A 20 kg rack unit is pulled out by two handles on its front panel, and either one alone must stand 400 N straight outwards. Please design that handle; we use 1,200 a year. Take the panel's face, midway between the two fixings, as zero. The fixings are M4 threads 94 mm apart on a vertical line, behind the 3 mm aluminium panel, which has 5.2 mm holes for the screws. The panel ends 61 mm below zero and 71.5 mm above it. On one side a screen bezel begins 16.5 mm from the line; on the other, rack screws are centred 24 mm from it. The second handle has, in place of the bezel, an air inlet whose edge comes to 5.5 mm from the line, and two flush countersunk M4 screws centred 11 mm from the line, 57.75 mm above zero and 47.25 mm below it. The fingers of one hand must fit behind the grip. The unit stands in laboratories at room temperature, and the fixings must stay tight for years.

Glass-filled nylon, PA6-GF30, is strong for a moulded plastic, and 1,200 a year pays for a simple injection mould.

The grip leaves an opening 76 mm long and 28 mm deep for the fingers. It is 9 mm thick and cored from the panel side, with walls of about 3.5 mm, because a solid bar would sink and hold voids. As a simple beam, 400 N at mid-grip gives 400 x 76 / 4 = 7,600 Nmm. Over a section modulus of about 115 mm³ that is some 66 MPa, which a pull test must confirm.

Nylon creeps under a screw head. Each foot therefore has a bore of just over 6 mm for a steel sleeve 10 mm long, and the screw clamps steel. A 9 mm washer under each head holds the nylon down, since a 7 mm M4 head would overlap it by only 0.35 mm. The screw seats lie 10 mm above the panel in deep pockets, so short screws will do. The feet are cored from below as well.

A plain 6 mm sleeve would stand on a ring only 0.4 mm wide round the panel's 5.2 mm hole, about 7 mm². A screw tightened to 2,500 N would press there with some 355 MPa. The aluminium yields at about 195 MPa, so the fixings would not stay tight. The sleeves are therefore to be bought with a 9 mm flange, 1 mm thick, at the panel end, within the same 10 mm length, and the bosses round them end 1 mm short of the panel to make room. That spreads the load over some 42 mm², at about 60 MPa. The sleeves go in from the panel side, before the handle is put on.

At 20 mm wide, the handle stays 6.5 mm clear of the bezel. The second handle's feet cover the flush screws' heads by up to 3.5 mm, so those screws go in first. Its grip passes over the edge of the air inlet, 28 mm off the panel.

The model, in build123d:

```python
"""Handle. X runs up the panel and z straight out of it."""

from build123d import *

BOTH = (-1, 1)
CUT = Mode.SUBTRACT
HANDLE_PITCH = 94
HANDLE_L, HANDLE_W, HANDLE_H, HANDLE_SEAT, HANDLE_DRAFT = 112, 20, 37, 10, 2.3
GRIP_L, GRIP_GAP, GRIP_WALL = 76, 28, 3.5
LIMITER_D = 6  # steel sleeves take the screws' preload off the nylon
LIMITER_FLANGE = 1  # thickness of the sleeves' 9 mm flanges, between bosses and panel


def off(places, z):
    return [p * Pos(0, 0, z) for p in places]


def pair(places, pitch):
    return [p * Pos(s * pitch / 2, 0) for p in places for s in BOTH]


def taper(d0, d1, z0, z1, places=(Pos(),), mode=Mode.ADD):
    with Locations(*off(places, (z0 + z1) / 2)):
        Cone(d0 / 2, d1 / 2, z1 - z0, mode=mode)


end, inner, feet = HANDLE_L / 2, GRIP_L / 2, pair([Pos()], HANDLE_PITCH)
with BuildPart() as handle:
    with BuildSketch():
        Rectangle(HANDLE_L + 4, HANDLE_W)
    extrude(amount=HANDLE_H, taper=HANDLE_DRAFT)
    with BuildSketch(Plane.XZ):
        Polygon((-end, 0), (end, 0), (end - 0.3, 12), (inner + 3, HANDLE_H), (-inner - 3, HANDLE_H), (0.3 - end, 12), align=None)
        fillet(vertices().filter_by_position(Axis.Y, 1, HANDLE_H), 8)
    extrude(amount=HANDLE_W, both=True, mode=Mode.INTERSECT)
    fillet([e for e in handle.edges() if e.center().Z > 1 and abs(e.center().Y) > 1], 2.5)
    with BuildSketch(Plane.XZ):
        Trapezoid(GRIP_L, GRIP_GAP, 88, align=(Align.CENTER, Align.MIN))
        fillet(vertices().group_by(Axis.Y)[-1], 4)
    extrude(amount=HANDLE_W, both=True, mode=CUT)
    with BuildSketch(Plane.XY.offset(GRIP_GAP - 6)):
        RectangleRounded(GRIP_L - 2, 11, 2)
    extrude(amount=HANDLE_H - GRIP_WALL - GRIP_GAP + 6, taper=2, mode=CUT)  # cored grip
    with BuildSketch(Plane.XY.offset(HANDLE_H)), Locations(*feet):
        RectangleRounded(13.5, 13.5, 5)
    extrude(amount=HANDLE_SEAT - HANDLE_H, taper=1, mode=CUT)
    with BuildSketch(), Locations(*feet):
        RectangleRounded(13, 14.5, 2)
    extrude(amount=HANDLE_SEAT - 3, taper=2, mode=CUT)  # cored feet
    taper(9.4, 9.8, LIMITER_FLANGE, HANDLE_SEAT, feet)
    taper(LIMITER_D + 0.1, LIMITER_D + 0.3, 0, HANDLE_SEAT, feet, CUT)

result = handle.part
```
